Job: turn 2.381 mm balls back at a rail carriage's ends and oil them. Datum: the body's end face on the middle plane, level with its top; x outward, z toward the rail.

- Balls: from y ±6.45 to ±11.35, z 7.25, in turns 2.68 wide; about 1 N a strike.
- Rail: 12 wide, top z 5, ball grooves with 0.7 slots.
- Frame: half-round guides inside the turns; plates 1.5 thick, 24.6 wide, z 1.3 to 5.9 and 8.6 to 9.25; pins of 1.8, 1.5 long, at y ±10.9, z 3.4.
- Keeper wires, 0.4 thick: along y ±4.95, z 7.25, outward at x 5.0 to y ±12, then 1.6 back; sprung in once the caps are on, before the balls.
- M1.6 screws at y ±6.5, z 2.9, 125 N each; 2 mm nozzle at z 2.5.
- Seal: 0.9 thick, over the cap's outer face; its 0.3 steel plate lies on the cap and carries the screws' heads, 0.9 high.

Stay within 27 wide, z 0 to 10 and x 5.3; the seal's plate and the screw heads take the carriage to its full x 6.5. Make 400,000 a year, one version for both ends.

I mould it in acetal, which slides well and hardly swells, so its grip on the pins lasts. Everything is shaped to draw along x.

Each pocket's outer radius is 3.79 mm; a length of 5.3 mm leaves 1.5 mm behind it, or 1.0 mm under the wire's groove. A scoop fills the rail's groove with 0.1 mm of clearance and lifts the ball up a 30° slope. Its tip is only 0.2 mm thick, so it ends ahead of where balls land. A 0.5 mm rib in the rail's slot backs it and carries the wire.

The wire lies in a 0.55 mm groove and hooks into a slot 2.2 mm deep. Ramps on the scoops' backs let the hooks ride in.

Oil passes a 2 mm port and a 1.2 mm throat, then a channel 1 mm wide that widens to 2.4 mm round the screws and reaches both turns. The pin holes are 1.74 mm for a press fit. The thick corners are cored 2.2 mm deep from outside.

The model, in build123d:

```python
"""End cap."""

from build123d import *

HEIGHT = 10
LENGTH = 21.7
RAIL_TOP = 5
OIL_D, OIL_Z = 2, 2.5  # oil port in each end
END = LENGTH / 2
BALL_D = 2.381
BALL_Y = 6.45
BALL_Z = RAIL_TOP + 2.25  # level with the rail's grooves
TURN_R = 2.45
PASSAGE_D = 2.68
TURN_Y = BALL_Y + TURN_R
TURN_FLOOR, TURN_ROOF = BALL_Z - PASSAGE_D / 2, BALL_Z + PASSAGE_D / 2
RACEWAYS = [(-BALL_Y, BALL_Z), (BALL_Y, BALL_Z)]
FLOOR_Z = 4.5  # the channel floor, clear of the rail
RECESS = 0.5
EDGE, ROOT_R = 0.2, 0.5
PLATE_T = 1.5
PLATE_W, PLATE_Z, PLATE_TOP = 24.6, 1.3, 9.25
PIN_Y = 10.9
PIN_Z = 3.4
PIN_D = 1.8
PIN_FIT = 0.06  # their interference
CAP_L, CAP_W, CAP_IN = 5.3, 26.4, 6.4
CAP_CHAMFER, CAP_DRAFT = 0.5, 0.5
SCOOP_CREST, SCOOP_RAMP = 5.15, 1.6
SCOOP_GAP, SCOOP_RIB = 0.1, 0.5  # clearance in the rail's groove, and the rib in its wire slot
SCOOP_TIP, PICK_UP = 1.45, 30  # the point ends 0.2 thick, ahead of where balls land on its slope
NEST_PLAY = 0.1  # a side
OIL_W, OIL_DEPTH, OIL_RING, OIL_BORE = 1, 0.5, 2.4, 1.2
CORE_Y, CORE_SIZE, CORE_DEPTH = 10.6, 3, 2.2
WIRE_D = 0.4
WIRE_X = 15.85
HOOK_Y = 12
HOOK_SLOT, HOOK_DEPTH, GROOVE_W, SEAT_R = 0.8, 2.2, 0.55, 0.7  # its seat in the cap
SCREW_Y = 6.5
SCREW_Z = 2.9
SCREW_CLEAR = 1.8
SCREWS = [(-SCREW_Y, SCREW_Z), (SCREW_Y, SCREW_Z)]
ON_BASE = (Align.CENTER, Align.MIN)


def end_outline(width):
    """The cap's outside, seen along x."""
    with BuildSketch() as outline:
        with Locations((0, RECESS)):
            Rectangle(width, HEIGHT - RECESS, align=ON_BASE)
        chamfer(outline.vertices().group_by(Axis.Y)[-1], CAP_CHAMFER)
    return outline.sketch


def cap_hollows():
    """All that is sunk into a cap from the body's side."""
    with BuildPart() as hollows:
        with BuildSketch(Plane.YZ):  # turn pockets, running out straight over the scoops
            with Locations((TURN_Y, BALL_Z)):
                SlotCenterToCenter(2 * TURN_R, PASSAGE_D)
            split(bisect_by=Plane.YZ.offset(TURN_Y))
        revolve(axis=Axis((0, TURN_Y, 0), (0, 0, -1)), revolution_arc=180 - PICK_UP)
        extrude(hollows.faces().sort_by(Axis.Y)[0], amount=TURN_R)
        split(bisect_by=Plane.YZ)
        mirror(about=Plane.XZ)
        with BuildSketch(Plane.YZ) as nest:  # nest for the cross plate
            with Locations((0, PLATE_Z - NEST_PLAY)):
                Rectangle(PLATE_W + 2 * NEST_PLAY, TURN_FLOOR - PLATE_Z + 2 * NEST_PLAY, align=ON_BASE)
            fillet(nest.vertices().group_by(Axis.Y)[0], ROOT_R)
            with Locations((0, TURN_ROOF - NEST_PLAY)):
                Rectangle(PLATE_W + 2 * NEST_PLAY, PLATE_TOP - TURN_ROOF + 2 * NEST_PLAY, align=ON_BASE)
        extrude(amount=PLATE_T)
        with BuildSketch(Plane.YZ.offset(PLATE_T)):  # oil channel, round the screws to both turns
            with Locations((0, SCREW_Z)):
                SlotCenterToCenter(2 * TURN_Y, OIL_W)
                with GridLocations(2 * TURN_Y, 0, 2, 1):
                    Rectangle(OIL_W, BALL_Z - SCREW_Z, align=ON_BASE)
            with Locations(*SCREWS):
                Circle(OIL_RING / 2)
        extrude(amount=OIL_DEPTH)
        with BuildSketch(Plane.YZ):  # holes for the frame's pins, and the oil port's throat
            with Locations((-PIN_Y, PIN_Z), (PIN_Y, PIN_Z)):
                Circle((PIN_D - PIN_FIT) / 2)
            with Locations((0, OIL_Z)):
                Circle(OIL_BORE / 2)
        extrude(amount=CAP_L - CORE_DEPTH)
        with BuildSketch(Plane.YZ), Locations(*SCREWS):
            Circle(SCREW_CLEAR / 2)
        extrude(amount=CAP_L)
    return hollows.part


outer = Plane.YZ.offset(CAP_L)
hook, floor = HOOK_Y - WIRE_D / 2, WIRE_X - WIRE_D / 2 - END
with BuildPart() as cap:
    with BuildSketch(Plane.YZ.offset(SCOOP_TIP)), Locations(*RACEWAYS):  # scoops, which fill the rail's grooves
        Circle(BALL_D / 2 - SCOOP_GAP)
        Rectangle(2 * (BALL_Y - SCOOP_CREST), SCOOP_RIB)
    extrude(amount=CAP_L - SCOOP_TIP)
    with BuildSketch():  # ramps on their backs
        Polygon((CAP_L, -CAP_IN), (CAP_L, CAP_IN), (CAP_L - SCOOP_RAMP, SCOOP_CREST),
                (CAP_L - SCOOP_RAMP, -SCOOP_CREST), align=None)
    extrude(amount=HEIGHT, mode=Mode.SUBTRACT)
    with BuildSketch(Plane.YZ) as section:  # astride the rail
        add(end_outline(CAP_W))
        with Locations((0, FLOOR_Z)):
            Rectangle(2 * CAP_IN, HEIGHT, align=ON_BASE, mode=Mode.SUBTRACT)
        chamfer(section.vertices().group_by(Axis.Y)[-1].sort_by(Axis.X)[1:3], EDGE)
        fillet(section.vertices().group_by(Axis.Y)[1], ROOT_R)
    extrude(amount=CAP_L, taper=CAP_DRAFT)
    add(cap_hollows(), mode=Mode.SUBTRACT)
    with BuildSketch(outer), Locations((0, OIL_Z)):
        Circle(OIL_D / 2)
    extrude(amount=-CORE_DEPTH, mode=Mode.SUBTRACT)
    with BuildSketch(outer), Locations((-CORE_Y, PIN_Z), (CORE_Y, PIN_Z)):  # coring under the seal
        RectangleRounded(CORE_SIZE, CORE_SIZE, ROOT_R)
    extrude(amount=-CORE_DEPTH, taper=2 * CAP_DRAFT, mode=Mode.SUBTRACT)
    with BuildSketch(Plane.XY.offset(BALL_Z)) as seat:  # seats for the wires, rounded clear of their bends
        Polygon((CAP_L, 0), (CAP_L, hook + HOOK_SLOT), (CAP_L - HOOK_DEPTH, hook + HOOK_SLOT),
                (CAP_L - HOOK_DEPTH, hook), (floor, hook), (floor, 0), align=None)
        fillet(seat.vertices().sort_by_distance((floor, hook))[0], SEAT_R)
        mirror(about=Plane.XZ)
    extrude(amount=GROOVE_W / 2, both=True, mode=Mode.SUBTRACT)

result = cap.part
```
